The lid of a rover's laser box is 1.5 mm sheet with a 60 mm round sight port, closed from below by a bonded safety glass 66 mm across. This part stiffens and finishes the port's rim on the outside, where people lean over to look in. From the port's centre, the lid has four 3.4 mm holes on the corners of a 66 mm square. The whole 60 mm view must stay free. Expect dust, damp and the pressure of a hand; two are needed a year.

A hand on the lid would flex the thin sheet round the port and strain the bond of the glass. A flat frame of 2 mm 6061-T6 more than doubles the thickness there, from 1.5 to 3.5 mm.

It is 80 mm square, which puts the screw holes 7 mm from its edges. The opening is 64 mm, so a 2 mm ring of lid shows inside it and a small error in position never cuts the view. The corners have a 3 mm radius, for sleeves and hands.

The holes are plain 3.4 mm clearance, because 2 mm of aluminium holds too few turns of an M3 thread. Screws go through frame and lid into nuts below, clear of the glass. Laser cutting makes the outline and all the holes, but leaves sharp edges and burrs. All edges are then deburred and broken by about 0.3 mm, so that the frame lies flat on the lid and can't cut a hand. It is left bare.

The model, in build123d:

```python
"""Port frame."""

from build123d import *

LEAD_IN = 0.5
PORT_W = 80
PORT_D = 64
PORT_T = 2
PORT_PITCH = 66
UP = (0, 0, 1)
HEAD = (Align.CENTER, Align.CENTER, Align.MAX)
PITCH = {2.5: 0.45, 3: 0.5, 4: 0.7, 5: 0.8, 6: 1, 8: 1.25, 16: 1.5}
CLEAR = {3: 3.4, 4: 4.5, 5: 5.5, 6: 6.6, 8: 9}


def pilot_hole(holes):
    """Diameter and depth of what is drilled before tapping or reaming."""
    if holes.kind == "tap":
        return round(holes.d - PITCH[holes.d], 1), holes.depth + 2 * PITCH[holes.d] * holes.blind
    if holes.kind == "ream":
        return round(holes.d - 0.2, 1), holes.depth + holes.blind
    return holes.d, holes.depth


def drill(table):
    for holes in table:
        with Locations(*[Plane(p, z_dir=-Vector(holes.along)) for p in holes.points]):
            Cylinder(holes.d / 2, holes.depth, align=HEAD, mode=Mode.SUBTRACT)
            if holes.blind and holes.kind in ("tap", "ream"):
                d, depth = pilot_hole(holes)
                Cylinder(d / 2, depth, align=HEAD, mode=Mode.SUBTRACT)
            if holes.countersink:
                Cone(0, holes.countersink / 2, holes.countersink / 2, align=HEAD, mode=Mode.SUBTRACT)
            if holes.counterbore:
                Cylinder(holes.counterbore[0] / 2, holes.counterbore[1], align=HEAD, mode=Mode.SUBTRACT)


def lead_in(d, at, way=UP, size=LEAD_IN):
    """The chamfer at the mouth of a bore that opens that way."""
    with Locations(Plane(at, z_dir=way)):
        Cone(d / 2 - 2 * size, d / 2 + size, 3 * size, align=HEAD, mode=Mode.SUBTRACT)


def rise(sketch, low, high, mode=Mode.ADD):
    extrude(Plane.XY.offset(low) * sketch, high - low, dir=UP, mode=mode)


def pierce(d, points):
    with Locations(*points):
        Circle(d / 2, mode=Mode.SUBTRACT)


PORT_SCREWS = [(x * PORT_PITCH / 2, y * PORT_PITCH / 2) for x in (-1, 1) for y in (-1, 1)]


def port_frame_outline():
    with BuildSketch() as frame:
        RectangleRounded(PORT_W, PORT_W, 3)
        pierce(PORT_D, [(0, 0)])
        pierce(CLEAR[3], PORT_SCREWS)
    return frame.sketch


outline = port_frame_outline()
thickness = PORT_T
holes = ()
seat = None

with BuildPart() as part:
    rise(outline, 0, thickness)
    drill(holes)
    if seat:
        lead_in(seat[0], (*seat[1], thickness))

result = part.part
```
